- Connects a robot joint's turning output to the next link, which must come off on site.
- Datum: the link's seat, z = 0; z points into the joint.
- Link: recess 112 mm wide, 4 mm deep. Ten M5 hexagon screws, 10 mm washers, 98 mm circle, every 30° except 0° and 180°, tightened to 5.5 N m from the side. Radial M3 locating screw at 0°, z = 2.5.
- Bearing: face at z = 11 with a recess 52 mm wide, 2 mm deep; eight M6 threads, 68 mm circle, 15° either side of 0°, 90°, 180° and 270°.
- A plastic seal ring, 111 to 117 mm, rubs at z = 5.5.
- Cable tube, 8 mm, with a 2 mm O-ring. Its flange, 24 mm wide, seats at z = 3.2 with four M2 on a 17 mm circle; its 11 mm hub ends at z = 7.2.
- Torque 240 N m, tilting moment 120 N m.
- 6,000 a year.

The screws must stay in the link, so the flange gets keyholes. A 10.5 mm eye passes each washer, and an 11° twist brings the screw into a 5.5 mm slot. Clamped, the ten screws hold 10 × 5.5 kN × 0.15 × 49 mm = 404 N m by friction.

The rim is 5.5 mm thick. Behind it an 84 mm hub runs to the bearing and leaves a 5.5 mm gap for the spanner, with 2 mm between hub and washers. A 116 mm lip carries the seal ring and stays 0.2 mm clear of the link's edge.

The M6 heads are sunk 6.5 mm, below the seat, with 4.5 mm of metal under them. A spigot 1.5 mm high centres the flange on the bearing. The middle is stepped for the tube's flange and O-ring.

It is nearly all round, so it is turned from 6061-T6, then milled and drilled. Anodising gives the seal a hard face.

The part in CadQuery (millimetres):

```python
"""Large output flange. It is drawn in its place in the joint: the link's seat, z = 0 in the brief, lies at z = -76 here."""

import math
import cadquery as cq

PITCH = {2: 0.4, 3: 0.5}
CLEARANCE = {5: 5.5, 6: 6.6}
COUNTERBORE = {6: 11}
LEAD = 0.4  # lead-in chamfer
SLIP = 0.04  # play of a pilot
COUPLING_ANGLES = [a for a in range(0, 360, 30) if a % 180]  # the locating screw takes the place at 0
COUPLING_PLAY = 0.1
TWIST = 11  # from a keyhole's eye to its seat
LOCATOR_Z = 2.5  # locating screw, above the coupling's seat
RUN = 0.2  # gap in the sliding ring, and under the lip of a flange
FLANGE_SCREWS = 8
TUBE_D = 8
TUBE_FLANGE_D = 24
TUBE_FLANGE_T = 2
TUBE_FLANGE_PCD = 17
TUBE_HUB_H = 6
GLAND_D = 11.2
GLAND_W = 2.6
BUSH_T = 1.2

# Housing and cap
nose_r = 58.5  # nose and side branch
nose_z = -59
gap = 13  # black, between two housings
# Keyhole coupling
recess = 4
pilot_r = 56
flange_t = 5.5
coupling_m, coupling_r = 5, 49
eye_d = 10.5
spanner_gap = 5.5  # washer and head, a turn loose
band_r = nose_r - 0.5  # the band, and the flange's lip
face_z = nose_z - gap - recess
# Output bearing
race_r = 43
cross_z = face_z + flange_t + spanner_gap
spigot_r, spigot_h = 26, 1.5
flange_m, flange_r = 6, 34
# Carrier and board
tube_z = face_z + BUSH_T


def polar(r, angle):
    return r * math.cos(math.radians(angle)), r * math.sin(math.radians(angle))


def below(z):
    return cq.Workplane(cq.Plane(origin=(0, 0, z), xDir=(1, 0, 0), normal=(0, 0, -1)))


def tapped(body, plane, points, m, depth):
    return (
        body.copyWorkplane(plane)
        .pushPoints(points)
        .cboreHole(m - PITCH[m], m, depth, depth + 2 * PITCH[m])
    )


def broken(points):
    """An outline of (r, z), with a chamfer in the place of each corner that has a third size."""
    out = []
    for before, p, after in zip(points[-1:] + points[:-1], points, points[1:] + points[:1]):
        for q in (before, after) if len(p) == 3 else (p,):
            share = p[2] / math.dist(p[:2], q[:2]) if len(p) == 3 else 0
            out.append((p[0] + (q[0] - p[0]) * share, p[1] + (q[1] - p[1]) * share))
    return out


# The edge of a keyhole flange: its pilot, and the lip on which sliding ring, band or collar bears
pilot, lip = pilot_r - COUPLING_PLAY / 2, face_z + recess + RUN
sunk, top = tube_z + TUBE_FLANGE_T, cross_z + spigot_h
hub, spigot, gland = race_r - 1, spigot_r - SLIP / 2, tube_z + TUBE_HUB_H + GLAND_W

profile = [
    (TUBE_FLANGE_D / 2, face_z, LEAD),
    (pilot, face_z, LEAD),
    (pilot, lip),
    (band_r, lip, 0.3),
    (band_r, face_z + flange_t),
    (hub, face_z + flange_t),
    (hub, cross_z, LEAD),
    (spigot, cross_z),
    (spigot, top, LEAD),
    (TUBE_D / 2 + RUN, top),
    (TUBE_D / 2 + RUN, gland),
    (GLAND_D / 2, gland),
    (GLAND_D / 2, sunk, LEAD),
    (TUBE_FLANGE_D / 2, sunk),
]
part = cq.Workplane("XZ").polyline(broken(profile)).close().revolve(360, (0, 0, 0), (0, 1, 0))

# Keyholes: a curved slot that ends in the middle of its eye
slot_r = CLEARANCE[coupling_m] / 2
inner, outer = coupling_r - slot_r, coupling_r + slot_r
keyhole = (
    cq.Workplane("XY", origin=(0, 0, face_z))
    .moveTo(*polar(inner, -TWIST))
    .threePointArc(polar(inner, -TWIST / 2), (inner, 0))
    .threePointArc((coupling_r, slot_r), (outer, 0))
    .threePointArc(polar(outer, -TWIST / 2), polar(outer, -TWIST))
    .close()
    .extrude(flange_t)
    .moveTo(*polar(coupling_r, -TWIST))
    .circle(eye_d / 2)
    .extrude(flange_t)
)
for angle in COUPLING_ANGLES:
    part = part.cut(keyhole.rotate((0, 0, 0), (0, 0, 1), angle))

# Flange screws
flange_screw_points = [polar(flange_r, a + b) for a in range(0, 360, 720 // FLANGE_SCREWS) for b in (-15, 15)]  # in pairs
part = (
    part.copyWorkplane(below(face_z))
    .pushPoints(flange_screw_points)
    .cboreHole(CLEARANCE[flange_m], COUNTERBORE[flange_m], flange_m + 0.5)
)

# Tube screws
tube_screw_points = [polar(TUBE_FLANGE_PCD / 2, a) for a in range(45, 360, 90)]
part = tapped(part, below(sunk), tube_screw_points, 2, 5)

# Locating screw
part = tapped(part, cq.Workplane("YZ", origin=(pilot_r, 0, 0)), [(0, face_z + LOCATOR_Z)], 3, 5.5)

result = part
```
